- Upright that guides and carries the lift of a small filming table.
- Datum: centre of the foot; heights from there, y across.
- Foot: stands on a rail, with two M8 screws coming up at y ±60.
- Top, at 372 mm: a bearing block sits on the end, with two M8 screws coming down at y ±20.
- Front face: two guide rails, from height 2 to 362, at y ±60, held by M3 screws at 40 mm pitch. Two blocks fix with M6 at y ±20, heights 18 and 364.
- Rear face, 40 mm behind the front: tie rail, M8 at y ±60, height 340.
- Sides: small brackets, M6, at heights 76, 126 and 303.
- Load: 24 N m tipping forward; 565 N trying to lift the top block off; with the lift's weight, 650 N pushing the lower one down.
- Indoors. One a year.

Nearly every fixing lies at y ±20 or ±60, a 40 mm pitch. Slotted 6063-T6 profile, 160 x 40 mm, has slots and cores on exactly those lines. The M3, M6 and M8 fixings on its faces and sides then need no drilled holes, and brackets can slide to height.

The shop saws it to 372 mm and taps four cores M8, 20 mm deep: the outer two at the foot, the inner two at the top. The 565 N lift therefore pulls on threads along the column instead of relying on friction in a slot. The lower block, pushed down, does rely on that friction.

A solid milled plate would give flatter rail seats, but it would be heavier and need every hole drilled. The price of profile is that the rails sit on an extruded face, so the fitter has to align them to each other at assembly.

The part in CadQuery (millimetres):

```python
"""Column, lying along x about its middle: the foot is at x = -186, the top at x = 186, and the front faces +z."""

import math
import cadquery as cq


def both(v, about=0):
    return [about - v, about + v]


def row(pitch, count, about=0):
    return [about + pitch * (k - (count - 1) / 2) for k in range(count)]


PROFILE, PROFILE_R, CORE = 40, 4, 6.8  # slotted profile 40, slot 8, light
SLOT, SLOT_LIP, SLOT_NOSE, SLOT_ROOM, SLOT_DEEP, COLUMN_WALL = 8.2, 4.5, 13, 23, 13.5, 1.6
END_THREAD = 20
COLUMN_CELLS, COLUMN_L = 4, 372
RAIL_Y = 1.5 * PROFILE
HEAD_TIES = both(PROFILE / 2)


def profile(length, cells, threads=()):
    """A length of profile along x, with M8 in the cores named by end and y."""
    skin = COLUMN_WALL
    half, web = PROFILE / 2, skin / math.sqrt(2)
    floor, room = half - SLOT_DEEP, SLOT_ROOM / 2
    side = [(SLOT / 2 + 1, half), (SLOT / 2, half - 1), (SLOT / 2, half - SLOT_LIP), (SLOT_NOSE / 2, half - SLOT_LIP),
            (SLOT_NOSE / 2, half - skin), (room, half - skin), (room, room + web), (floor - web, floor)]
    quarter = [(half - floor, floor - web), (half - floor - web, floor - web), (half - room - skin, room + skin - web), (half - room - skin, half - skin)]
    upper = quarter + [(-x, y) for x, y in reversed(quarter)]
    middles = row(PROFILE, cells)
    slots = [(y, turn) for y in middles for turn in (0, 180)] + [(middles[0], 90), (middles[-1], -90)]
    void = half - skin - room - skin

    foot = cq.Workplane("YZ", origin=(-length / 2, 0, 0))
    bar = foot.rect(cells * PROFILE, PROFILE).extrude(length).edges("|X").fillet(PROFILE_R)

    slot = foot.polyline(side[::-1] + [(-x, y) for x, y in side]).close().extrude(length)
    for y, turn in slots:
        bar = bar.cut(slot.rotate((0, 0, 0), (1, 0, 0), turn).translate((0, y, 0)))

    bar = bar.cut(foot.pushPoints([(y, 0) for y in middles]).circle(CORE / 2).extrude(length))

    corners = (
        foot.rarray(cells * PROFILE - 2 * skin - void, PROFILE - 2 * skin - void, 2, 2)
        .rect(void, void)
        .extrude(length)
        .edges("|X")
        .fillet(PROFILE_R - skin - 0.4)
    )
    bar = bar.cut(corners)

    chamber = foot.polyline(upper + [(-x, -y) for x, y in upper]).close().extrude(length)
    for y in row(PROFILE, cells - 1):
        bar = bar.cut(chamber.translate((0, y, 0)))

    for end, y in threads:
        thread = cq.Workplane("YZ", origin=(end * length / 2, y, 0)).circle(8 / 2).extrude(-end * END_THREAD)
        bar = bar.cut(thread)
    return bar


COLUMN = dict(length=COLUMN_L, cells=COLUMN_CELLS, threads=[(-1, y) for y in both(RAIL_Y)] + [(1, y) for y in HEAD_TIES])

result = profile(**COLUMN)
```
